- This is the nut for a hand-turned fine screw, 3/16-100 (4.76 mm, 0.254 mm pitch), in stainless steel.
- It is fixed in a reamed 6.5 mm bore through a 9.5 mm thick aluminium head. The head is slit to one side by 0.8 mm, and a side screw closes it to take up thread play and set the drag.
- The bush must not stand out of either face of the head.
- A 5.2 mm collar on the screw seats on the bush's outer end as the travel stop. A forced knob presses it there with 460 N.
- Working thrust: up to 8 N, with as much again sideways on one of the axes.
- Room air, light grease. Number needed: 1,500 a year.

The squeeze has to pass through the bush to reach the thread. A closed ring would resist it, so a 1 mm slit runs the full length through one wall and is set in line with the head's own slit.

Free-cutting brass C360 taps cleanly at this fine pitch and runs well against stainless steel. The outside is 6.48 mm, leaving 0.02 mm for adhesive. Bore and outside are turned in one chucking, so the thread is true to the head.

At 9 mm long the bush holds 35 pitches and stays within the head. The 460 N of a forced knob runs from collar to thread within the bush, so this thrust does not load the bond. The collar bears on a ring between 4.76 and 5.2 mm, less the slit, at about 140 MPa, which the brass bears. The outer edges have 0.3 mm chamfers to lead it into the bore.

The part in build123d (millimetres):

```python
"""Bush."""

from build123d import *

FINE_D = 4.76
LEAD_IN = 0.3
BLOCK_BORE, BUSH_L, BUSH_SLIT = 6.5, 9, 1  # the bush is bonded in flush, with its slit on the block's
BUSH_D = BLOCK_BORE - 0.02
DOWN = (Align.CENTER, Align.CENTER, Align.MAX)
FROM_LEFT = (Align.MIN, Align.CENTER)

with BuildPart() as bush:
    Cylinder(BUSH_D / 2, BUSH_L, align=DOWN)
    chamfer(bush.edges().filter_by(GeomType.CIRCLE), LEAD_IN)
    Hole(FINE_D / 2)
    Box(BUSH_D, BUSH_SLIT, BUSH_L, align=(*FROM_LEFT, Align.MAX), mode=Mode.SUBTRACT)

result = bush.part
```
